- Holds the stator and upper bearing of a direct drive that turns a yoke round a wafer.
- Datum: the drive's axis; height 0 is the carriage's top face (mm).
- Carriage: a pilot 69.95 across and 2 high; four M3 screws come up through it on a circle of 76.5, at 45°. Its leg stands 43.5 from the axis.
- Stator: 70 across, laminations from 8 to 18, windings 66 across from 3 to 23. Air gap to the rotor 0.6.
- Bearing: 40 × 52 × 7, from 27 to 34. It carries the yoke, 15 N, plus up to 125 N of preload, both downward.
- Slip ring on top: flange 83 across, resting at 35; pilot 63.9 across, 1 deep; three M3 screws on a circle of 75, at 30°, 150° and 270°.
- Torque 1 N m peak.
- Clean air. The firm needs 300 a year.

Everything inside is round and on one axis, so the housing is turned from 6061 tube, which also leads the windings' heat away.

- Outside it is 83 across, flush with the slip ring and 2 clear of the carriage's leg.
- The bore of 70.05 leaves a thin bond line round the stator and ends in a shoulder at 18, which sets its height. The same bore fits over the carriage's pilot.
- Above, a 68 bore clears the windings, with 1.5 over their top.
- A solid shoulder, 2.5 thick with a 49 bore, takes the 140 N under the bearing's outer ring.
- The bearing seat, 51.99, grips that ring. It is cut in the second set-up and must be trued to the stator bore, or the air gap of 0.6 becomes uneven.
- The wall beside the stator is 6.5, which leaves about 1.7 on each side of the M3 threads in the foot.

CAD program (build123d, mm):

```python
"""Yoke motor housing. The carriage's top face, height 0 in the brief, lies at z = 112 here."""

import math
from build123d import *

YOKE_MOTOR = dict(od=70, stack=10, length=20, gap_d=51, bore=40, rim=2)
YOKE_STACK_Z, CAN_D, CAN_TOP, CAN_PCD = 120, 83, 147, 76.5
THIN_BEARING, THIN_BEARING_Z, THIN_SHOULDER = (40, 52, 7), (104, 139), (43.5, 49)
SLIP_RING = dict(top=153, pilot=64, pcd=75, rotor=56, lug=4, lug_r=25.2, lead_at=-35)  # it lets the yoke turn without end
SHELF_TOP = 112
RING_GRIP = 0.01
DOWN = (Align.CENTER, Align.CENTER, Align.MAX)
PITCH = {2: 0.4, 2.5: 0.45, 3: 0.5, 4: 0.7, 5: 0.8, 6: 1}


def polar(r, angle, z=0, about=(0, 0)):
    return (about[0] + r * math.cos(math.radians(angle)), about[1] + r * math.sin(math.radians(angle)), z)


def facing(at, way):
    """A place on a face whose outward normal is way."""
    return Location(Plane(origin=at, z_dir=way))


def above(points, z):
    return [Location((p[0], p[1], z)) for p in points]


def below(points, z):
    return [facing((p[0], p[1], z), (0, 0, -1)) for p in points]


def circle_of(pcd, count=4, start=45, about=(0, 0)):
    return [polar(pcd / 2, start + 360 * k / count, 0, about) for k in range(count)]


def bore(d, depth):
    Cylinder(d / 2, depth, align=DOWN, mode=Mode.SUBTRACT)


def tapped(m, depth):
    """A blind thread, with three pitches of tap drill under it."""
    bore(m, depth)
    bore(m - PITCH[m], depth + 3 * PITCH[m])


def steps(*lengths, lead=0.4):
    """The (r, z) corners of a stepped diameter from (d, z0, z1) lengths, rising in z, with lead-in chamfers at its ends and steps."""
    corners = [(d / 2, z) for d, z0, z1 in lengths for z in (z0, z1)]
    points = []
    for k, (r, z) in enumerate(corners):
        other = corners[k + (1 if k % 2 else -1)][0] if 0 < k < len(corners) - 1 else r - math.copysign(9, lead)
        size = math.copysign(min(abs(lead), abs(r - other) / 2), lead)
        if 0 < (r - other) * math.copysign(1, lead) < 0.45:  # a small step is a taper
            points.append((r, z - 1 if k % 2 else z + 1))
        elif (r - other) * lead > 0:
            points += [(r, z - abs(size)), (r - size, z)] if k % 2 else [(r - size, z), (r, z + abs(size))]
        else:
            points.append((r, z))
    return points


def bores(*lengths):
    return steps(*lengths, lead=-0.3)


def turned(outside, inside=None):
    """The half section of a turned piece."""
    inside = inside or [(0, outside[0][1]), (0, outside[-1][1])]
    with BuildSketch(Plane.XZ) as section:
        Polygon(*outside, *inside[::-1], align=None)
    return section.sketch


BOND = 0.05  # added to the stator's diameter: a bond line of 0.025 all round
CAN_ROOF, THIN_BEARING_TOP = THIN_BEARING_Z[1] - 2.5, THIN_BEARING_Z[1] + THIN_BEARING[2]
CAN_OUTSIDE = steps((CAN_D, SHELF_TOP, CAN_TOP))
CAN_INSIDE = bores(
    (YOKE_MOTOR["od"] + BOND, SHELF_TOP, YOKE_STACK_Z + YOKE_MOTOR["stack"]),
    (YOKE_MOTOR["od"] - 2, YOKE_STACK_Z + YOKE_MOTOR["stack"], CAN_ROOF),
    (THIN_SHOULDER[1], CAN_ROOF, THIN_BEARING_Z[1]),
    (THIN_BEARING[1] - RING_GRIP, THIN_BEARING_Z[1], THIN_BEARING_TOP),
    (SLIP_RING["pilot"], THIN_BEARING_TOP, CAN_TOP),
)
CAN_SCREWS, SLIP_RING_SCREWS = circle_of(CAN_PCD), circle_of(SLIP_RING["pcd"], 3, 30)

with BuildPart() as housing:
    revolve(turned(CAN_OUTSIDE, CAN_INSIDE), Axis.Z)
    with Locations(*below(CAN_SCREWS, SHELF_TOP)):
        tapped(3, 10)
    with Locations(*above(SLIP_RING_SCREWS, CAN_TOP)):
        tapped(3, 7)

result = housing.part
```
